- Upright pipe that brings spray air down to an atomizer on a moving head, and holds up the hose's upper end.
- Lower end: a G1/2 female port, facing up.
- Upper end: a G1/2 female elbow, whose port faces down, 416 mm above the lower one. Each port takes 12 mm of thread.
- A 14 mm agent hose is tied along it.
- Flow: 1,200 L/min of air at up to 6.5 bar. The atomizer's own throat is 4.5 mm.
- Side load: allow 100 N from the hose as the head stops, every 40 s. It acts at the elbow's side outlet, 28 mm above the mouth of its lower port.
- Agent mist, up to 60 °C.
- 200 a year.

This pipe is a mast as much as an air line. The hose's 100 N, 416 + 28 = 444 mm above the lower port, bends it by 44 N m, and the weakest place is the thread root at the lower port, 18.6 mm across.

In ordinary schedule 40 pipe, the root section would see about 143 MPa at every stop. Schedule 80, 21.3 mm outside with a 3.7 mm wall, brings that down to 101 MPa, which suits 304 better under repeated load. The bore is still 13.9 mm, more than nine times the throat's area, so the air loses little on its way.

The length is 416 + 2 × 12 = 440 mm. Both ends are turned and threaded alike, so the pipe fits either way up. Stainless needs no coating that ties and wet hoses could rub through.

The model, in CadQuery:

```python
"""Far riser."""

import cadquery as cq

G1_2 = (20.955, 1.814)
PIPE_D = 21.3
PIPE_WALL = 3.7
PIPE_THREAD = 14
RISER_L = (488, 440)


def turned_piece(outside, inside):
    """Revolves an outline of (diameter, z) about Z."""
    points = [(d / 2, z) for d, z in outside + inside[::-1]]
    return cq.Workplane("XZ").polyline(points).close().revolve(360, (0, 0, 0), (0, 1, 0))


def pipe_outline(length):
    end = [(G1_2[0] - 2, 0), (G1_2[0], 1), (G1_2[0], PIPE_THREAD + 3), (PIPE_D, PIPE_THREAD + 3.5)]
    return end + [(d, length - z) for d, z in end[::-1]], [(PIPE_D - 2 * PIPE_WALL, z) for z in (0, length)]


result = turned_piece(*pipe_outline(RISER_L[1]))
```
